The rear half of a sprung phone clamp's case also forms the socket of its ball joint. The origin is the ball's centre; z runs forward to the phone, x along the jaw's travel.

- Front half: meets this one at z 18 mm; 28 mm wide, from x -30 to 37.5 mm, far end bowed to 75 mm radius. Its 6 mm bosses at x ±17 mm reach back to z 14.5 mm and take 2.9 mm screws.
- Two 3 mm rods at y ±8, z 18 mm leave at x -30 mm. Their 4.5 mm springs push on the case at x -27.5 mm, 23 N in all. The 6.5 mm rod heads must stop at x 0.
- Ball: 16 mm. A nut behind it presses it forward: inside thread 20.2 mm over roots, 19.2 mm at crests, 2 mm pitch, front end at z 10 mm.
- Stowed, a flat surface lies at z 9.5 mm. A channel in it, 42 mm wide, runs along y, centred on x 0, and takes the ball joint, its nut and the heads of the case screws.
- Phone: 250 g. 50,000 a year.

The cover closes the spring case and seats the ball, so I mould both in one PC-ABS piece, stiff and tough enough for a part that is pulled at daily. The tray is 6 mm deep with a 2.5 mm floor. Its back lies at z 12 mm, 2.5 mm clear of the stowed surface.

The end wall, 2.5 mm thick, backs the springs. A 1.5 mm cross wall ends at x 0. Its openings are 5 mm wide: the 4.5 mm springs pass, and the 6.5 mm rod heads stop. Both walls hold half of each opening, and the front half has to hold the rest.

Behind the floor stands a hollow boss with a 19 mm core and a thread 0.5 mm high. The ball bears on a spherical band from z 1.5 to 4.7 mm, ahead of its equator, so the nut presses it home. Two side cores form the thread, which needs no unscrewing.

CAD program (FreeCAD, mm):

```python
"""Clamp cover."""

import FreeCAD as App
import Part
from FreeCAD import Vector
from math import asin, copysign, degrees, radians, sqrt, tan

WALL, RIB = 2.5, 1.5
CLEAR = {2.2: 2.5, 2.9: 3.5, 4: 4.2, 4.2: 5, 5: 5.2, 6: 6.3}  # holes that screws pass through
PITCH = 2
TOOTH = 0.9
BALL_D = 16
CUP_THREAD, CUP_DEPTH, CUP_FROM = 20, 0.5, 1.5
CLAMP_W, CLAMP_Z, TRAY, CLAMP_END, CLAMP_SPLIT = 28, 18, 6, 37.5, -30
SPAN = (58, 91)  # between the pads, shut and wide open, for phones of 60 to 90
ROD_D = 3
ROD_Y = 8
ROD_X = 33
SPRING_D = 4.5
CLAMP_SCREWS = [(-17, 0), (17, 0)]  # over the channel when folded


def slope(angle):
    return tan(radians(angle))


def thread(body, d, depth, z, turns):
    """A moulded 60 degree thread that rises from the height z. It stands depth off the diameter d, inward if that is negative."""
    way, rise = copysign(1, depth), abs(depth) + 0.3
    root = TOOTH / 2 + (rise - abs(depth) / 2) * slope(30)
    crest = root - rise * slope(30)
    tip = d / 2 + depth
    base = tip - way * rise
    helix = Part.Wire(Part.makeHelix(PITCH, PITCH, d / 2))
    profile = Part.makePolygon([
        Vector(base, 0, -root),
        Vector(tip, 0, -crest),
        Vector(tip, 0, crest),
        Vector(base, 0, root),
        Vector(base, 0, -root),
    ])
    turn = helix.makePipeShell([profile], True, True)
    for k in range(turns):
        body = body.fuse(turn.translated(Vector(0, 0, z + k * PITCH)))
    return body


def clamp_outline(start, end, z, inset):
    """The clamp's outline at the height z, drawn in by inset on all sides."""
    bow, r, y = 75, 1.5, CLAMP_W / 2
    # centre of the corner arc, then the angle at which it meets the bow
    cx, cy = end - bow + sqrt((bow - r) ** 2 - (y - r) ** 2), y - r
    meet = degrees(asin(cy / (bow - r)))
    up = Vector(0, 0, 1)
    x0, y0 = start + inset, y - inset
    straight = Part.makePolygon([
        Vector(cx, y0, z),
        Vector(x0, y0, z),
        Vector(x0, -y0, z),
        Vector(cx, -y0, z),
    ])
    return Part.Wire(straight.Edges + [
        Part.makeCircle(r - inset, Vector(cx, -cy, z), up, -90, -meet),
        Part.makeCircle(bow - inset, Vector(end - bow, 0, z), up, -meet, meet),
        Part.makeCircle(r - inset, Vector(cx, cy, z), up, meet, 90),
    ])


def clamp_half(start, end, depth):
    """Half the clamp's thickness, from a square end at start to a bowed one at end."""
    body = Part.makeLoft(
        [
            clamp_outline(start, end, CLAMP_Z, 0),
            clamp_outline(start, end, CLAMP_Z + depth, abs(depth) * slope(1)),
        ],
        True,
        True,
    )
    outside = max(body.Faces, key=lambda f: abs(f.CenterOfMass.z - CLAMP_Z))
    return body.makeFillet(0.8, outside.Edges)


def rectangle(x0, x1, y, z):
    """A rectangle at the height z, from x0 to x1 and from -y to y."""
    return Part.makePolygon([
        Vector(x0, -y, z),
        Vector(x1, -y, z),
        Vector(x1, y, z),
        Vector(x0, y, z),
        Vector(x0, -y, z),
    ])


def clamp_tray(way):
    """Front (1) or back (-1) of the spring case. The cross wall stops the rod heads at the widest span"""
    stop = ROD_X - (SPAN[1] - SPAN[0])
    body = clamp_half(CLAMP_SPLIT, CLAMP_END, way * TRAY)
    y, deep = CLAMP_W / 2 - WALL, TRAY - WALL
    inset = deep * slope(1)
    for x0, x1 in ((CLAMP_SPLIT + WALL, stop - RIB), (stop, CLAMP_END - 3)):
        pocket = Part.makeLoft(
            [
                rectangle(x0, x1, y, CLAMP_Z),
                rectangle(x0 + inset, x1 - inset, y - inset, CLAMP_Z + way * deep),
            ],
            True,
            True,
        )
        body = body.cut(pocket)
    for d, x0, x1 in (
        (ROD_D + 0.3, CLAMP_SPLIT, 0),
        (SPRING_D + 0.5, stop - 2 * RIB, stop + RIB),
    ):
        for rod_y in (ROD_Y, -ROD_Y):
            body = body.cut(
                Part.makeCylinder(d / 2, x1 - x0, Vector(x0, rod_y, CLAMP_Z), Vector(1, 0, 0))
            )
    return body


cup = Vector(0, 0, CUP_FROM)
cup_h = CLAMP_Z - TRAY - CUP_FROM

body = clamp_tray(-1).fuse(Part.makeCylinder(CUP_THREAD / 2 - CUP_DEPTH, cup_h, cup))
body = thread(body, CUP_THREAD - 2 * CUP_DEPTH, CUP_DEPTH, CUP_FROM + 0.8, 4)
body = body.cut(Part.makeSphere(BALL_D / 2))
body = body.cut(Part.makeCone(13 / 2, 13 / 2 - cup_h * slope(1), cup_h, cup))
for x, y in CLAMP_SCREWS:
    body = body.cut(Part.makeCylinder(CLEAR[2.9] / 2, TRAY, Vector(x, y, CLAMP_Z - TRAY)))

result = body
Part.show(result)
```
